- Two pins place a removable tube rack in a drawer, so that needles find its tubes.
- Datum: drawer's middle at the cabinet's front; x right, y back.
- Pin centres: x ±70, y 97, standing on a 2 mm aluminium tray.
- The rack's base is 3 mm anodised aluminium with 6.2 mm holes, and is lowered on by hand without a clear view.
- Each is held by an M3 x 8 screw from under the tray, through a 3.4 mm hole.
- Test tubes stand from y 104.5 rearward; the rack's next shelf is 43 mm above the tray.
- A full rack weighs about 5 kg. A drawer pulled hard against its stop is taken as 50 N sideways on each pin.
- Wet hands, buffer and alcohol. 240 a year.

The holes are 6.2 mm, so a 6 mm pin leaves 0.1 mm all round. That places the rack closely and still lets it lift off. The tray's 3.4 mm holes let each pin stand up to 0.2 mm off its place, which is more than the rack forgives, so the screws are tightened with the empty rack on the pins.

Acetal slides on the anodised holes without scratching them and stands the liquids. It is turned from rod and needs no finish. At 50 N the shear over the threaded section is 50 / 21 mm² = 2.4 N/mm², which is small.

The pin is 13 mm high, and its last 2 mm taper to 3 mm across. The rack is caught well before it sits down and centres itself. The height also leaves room for an M3 thread 7.5 mm deep, drilled to 9 mm, below the taper. The screw uses 6 mm of it after passing the tray.

The model, in CadQuery:

```python
"""Rack pin. Origin: the pin's middle, on top of the tray; z up."""

import cadquery as cq

RACK_PIN = (6, 13)
THREAD = {2.5: (0.45, 2.9, 2, 4.5), 3: (0.5, 3.4, 2.5, 5.5), 4: (0.7, 4.5, 3, 7), 5: (0.8, 5.5, 4, 8.5), 6: (1, 6.6, 5, 10), 8: (1.25, 9, 6, 13)}


def tapped(m, depth):
    """Blind threads, drilled three pitches deeper."""
    pitch = THREAD[m][0]
    drill = round(m - pitch + 0.001, 2 if m < 3 else 1)
    return (
        cq.Workplane("XY")
        .circle(m / 2)
        .extrude(depth)
        .union(cq.Workplane("XY").circle(drill / 2).extrude(depth + 3 * pitch))
    )


d, high = RACK_PIN
pin = (
    cq.Workplane("XZ")
    .polyline([(0, 0), (d / 2, 0), (d / 2, high - 2), (d / 4, high), (0, high)])
    .close()
    .revolve(360, (0, 0, 0), (0, 1, 0))
    .cut(tapped(3, 7.5))
)

result = pin
```
